The intake of a water-jet thruster feeds 10.7 l/s from ahead and below into a tube, and keeps people out. The datum is the centre of the joint face; x runs aft.

The tube's spigot, 73 mm across, enters from x −12 to 0, and a 76 mm collar stops you at 0. It has M3 threads at x −5.5, 45 degrees either side of top and bottom, and a notch 2 mm wide and 5 mm long in the top of its front end. Inside it the bore opens to 70 mm. A nose cone, 44 mm across, reaches forward to x −22.

Nothing thicker than 7 mm may pass, because it would jam further back. A hand may pull 50 N sideways on the middle of the guard. Room: 90 mm wide, 165 mm ahead, 49 mm below centre, and 40.5 mm above it, where the hull lies. Sea water and sun. 300 a year, for several years.

Sun and salt point to ASA, and several years at this volume carry a mould. The mouth is cut at 31.5 degrees, 132 mm long at the roof and 27 mm at the lip, so it draws from below as well as ahead.

Seven bars at 9 mm pitch, 2.6 mm thick, leave gaps of 6.4 mm. They thin to 1.8 mm inward so the core draws. A bar about 110 mm long would reach some 80 MPa under 50 N and break; three level ties cut its spans to about 28 mm and the stress to 20 to 40 MPa, depending on how firmly the ends hold.

The wall is about 2.5 mm, and thicker at the sides and lip of the mouth, up to 4.5 mm, because the inside narrows at 1 degree toward it. The socket starts at 73.15 mm and opens toward the joint. A 1.6 mm rib enters the spigot's notch, so the scoop only goes on with its long side up. Four countersunk holes take the screws.

CAD program (FreeCAD, mm):

```python
"""Scoop. Along x, with its origin in the middle of the joint."""

import math
import FreeCAD as App
import Part
from FreeCAD import Vector

EDGE = 0.3  # broken edges
M3_CLEAR = 3.4
BORE_D = 68
SPIGOT_D, SPIGOT_L = 73, 12  # five turns of thread for the scoop's screws
INLET_CHAMFER = 1
SCREW_ANGLES = (45, 135, 225, 315)
SCOOP_SCREW_X = -5.5
NOTCH_W, NOTCH_L = 2, 5  # in the spigot's top, clocks the scoop
SINK_D = 6.5
SCOOP_D, SCOOP_SECTIONS = 78, 6
MOUTH_X, MOUTH_ANGLE = -93.5, 31.5  # where the mouth's plane crosses the centre line, and its slope
MOUTH_OUTLINE = ((0, -40.5), (10.5, -39), (19.5, -34.5), (27.5, -28), (33.5, -20), (37.5, -10.5), (39, -1.5),
                 (37.5, 7), (34, 13.5), (28, 19), (20.5, 22.6), (10.5, 23.4), (0, 23.6))  # half width and height, from the lip to the roof
MOUTH_CHAMFER = 0.4
SCOOP_WALL, CORE_DRAFT, FIT_DRAFT = 2.5, 1, 0.5
SOCKET_D, SOCKET_L = SPIGOT_D + 0.15, SPIGOT_L + 0.5  # at its inner end
RIB_W, RIB_L = NOTCH_W - 0.4, 55  # enters the spigot's notch
BARS, BAR_PITCH, BAR_T, BAR_BACK_T, BAR_DEEP = 7, 9, 2.6, 1.8, 12  # keep out fingers, thick rope and what would jam further back
TIE_HEIGHTS, TIE_CHORD, TIE_T, TIE_BACK_T, TIE_NOSE = (-23, -8.5, 6), 14, 1.8, 1.2, 0.7  # level blades that brace the bars sideways


def polar(radius, angle):
    return radius * math.cos(math.radians(angle)), radius * math.sin(math.radians(angle))


def radial(x, angle, radius):
    """A place on a round piece's side, with its own z pointing outward."""
    outward = Vector(0, *polar(1, angle))
    return App.Placement(Vector(x, 0, 0) + outward * radius, App.Rotation(Vector(0, 0, 1), outward))


def countersunk(depth):
    hole = Part.makeCylinder(M3_CLEAR / 2, depth, Vector(0, 0, -depth))
    sink = Part.makeCone(0, SINK_D / 2, SINK_D / 2, Vector(0, 0, -SINK_D / 2))
    head_room = Part.makeCylinder(SINK_D / 2, depth)
    return hole.multiFuse([sink, head_room]).removeSplitter()


def mouth_station(high):
    return MOUTH_X - high / math.tan(math.radians(MOUTH_ANGLE))


TIE_NOSES = [(mouth_station(high + TIE_T / 2 - TIE_NOSE), high) for high in TIE_HEIGHTS]


def scoop_sections(depth):
    """Sections of the scoop's skin (depth 0), of its inside (1) or between them, on planes that fan from the collar to the mouth."""
    outline = [Vector(0, y, z) for y, z in MOUTH_OUTLINE] + [Vector(0, -y, z) for y, z in MOUTH_OUTLINE[-2:0:-1]]
    sections = []
    for reach in (k / (SCOOP_SECTIONS - 1) for k in range(SCOOP_SECTIONS)):
        change, points = reach**2, []  # the wall leaves the collar along the axis
        for k, on_mouth in enumerate(outline):
            on_collar = Vector(0, *polar(SCOOP_D / 2 - depth * SCOOP_WALL, 360 * k / len(outline) - 90))
            inward = Vector(1, 0, 0).cross(outline[(k + 1) % len(outline)] - outline[k - 1])
            inward.normalize()
            spot = on_collar * (1 - change) + (on_mouth + inward * (depth * SCOOP_WALL)) * change
            if depth == 1:  # the inside narrows all round toward the mouth, so that the core draws
                limit = on_collar.Length + reach * mouth_station(spot.z) * math.tan(math.radians(CORE_DRAFT))
                spot = spot * min(1.0, limit / spot.Length)
            points.append(spot + Vector(reach * mouth_station(spot.z), 0, 0))
        curve = Part.BSplineCurve()
        curve.interpolate(Points=points, PeriodicFlag=True, Parameters=[float(k) for k in range(len(points) + 1)])
        sections.append(Part.Wire([curve.toShape()]))
    return sections


def scoop_skin():
    skin = Part.makeLoft(scoop_sections(0), True, False, False, 8)
    mouth_edge = max(skin.Edges, key=lambda e: e.Length)
    return skin.makeChamfer(MOUTH_CHAMFER, [mouth_edge])


def blade(thick, back_thick, chord, reach):
    """A tapered blade with a rounded back, its nose on the z axis and its chord along x, reaching both ways along z."""
    corners = [(0, -thick / 2), (chord, -back_thick / 2), (chord, back_thick / 2), (0, thick / 2), (0, -thick / 2)]
    profile = Part.Face(Part.makePolygon([Vector(x, y, -reach) for x, y in corners]))
    body = profile.extrude(Vector(0, 0, 2 * reach))
    back = [e for e in body.Edges if e.CenterOfMass.x > chord - 0.01 and e.Length > reach]
    return body.makeFillet(back_thick * 0.45, back)


def rib_section(x, grow):
    low = BORE_D / 2 + INLET_CHAMFER - grow
    high = BORE_D / 2 + INLET_CHAMFER + SCOOP_WALL + grow
    half = RIB_W / 2 + grow
    return Part.makePolygon([Vector(x, -half, low), Vector(x, half, low), Vector(x, half, high),
                             Vector(x, -half, high), Vector(x, -half, low)])


def scoop_room():
    """The water's way and the socket, less the bars, their ties and the rib."""
    room = Part.makeLoft(scoop_sections(1), True, False, False, 8)

    bars = []
    for k in range(BARS):
        bar = blade(BAR_T, BAR_BACK_T, BAR_DEEP, -MOUTH_X)
        y = (k - (BARS - 1) / 2) * BAR_PITCH
        place = App.Placement(Vector(MOUTH_X, y, 0), App.Rotation(Vector(0, 1, 0), MOUTH_ANGLE - 90))
        bars.append(bar.transformed(place.toMatrix()))
    room = room.cut(bars)

    ties = []
    for x, z in TIE_NOSES:
        tie = blade(TIE_T, TIE_BACK_T, TIE_CHORD, SCOOP_D)
        place = App.Placement(Vector(x, 0, z), App.Rotation(Vector(1, 0, 0), 90))
        ties.append(tie.transformed(place.toMatrix()))
    room = room.cut(ties)

    mouth_r = SOCKET_D / 2 + SOCKET_L * math.tan(math.radians(FIT_DRAFT))
    half_section = Part.makePolygon([Vector(-SOCKET_L, 0, 0), Vector(-SOCKET_L, SOCKET_D / 2, 0), Vector(-EDGE, mouth_r, 0),
                                     Vector(0, mouth_r + EDGE, 0), Vector(0, 0, 0), Vector(-SOCKET_L, 0, 0)])
    socket = Part.Face(half_section).revolve(Vector(0, 0, 0), Vector(1, 0, 0), 360)
    room = room.fuse(socket).removeSplitter()

    rib_x = NOTCH_L - SPIGOT_L - NOTCH_W / 2 - EDGE
    rib = Part.makeLoft([rib_section(rib_x, 0),
                         rib_section(rib_x - RIB_L, RIB_L * math.tan(math.radians(FIT_DRAFT)))], True, True)
    return room.cut(rib)


scoop = scoop_skin().cut(scoop_room())
screw_holes = [countersunk(2 * SCOOP_WALL).transformed(radial(SCOOP_SCREW_X, angle, SCOOP_D / 2).toMatrix())
               for angle in SCREW_ANGLES]
scoop = scoop.cut(screw_holes)

result = scoop
Part.show(result)
```
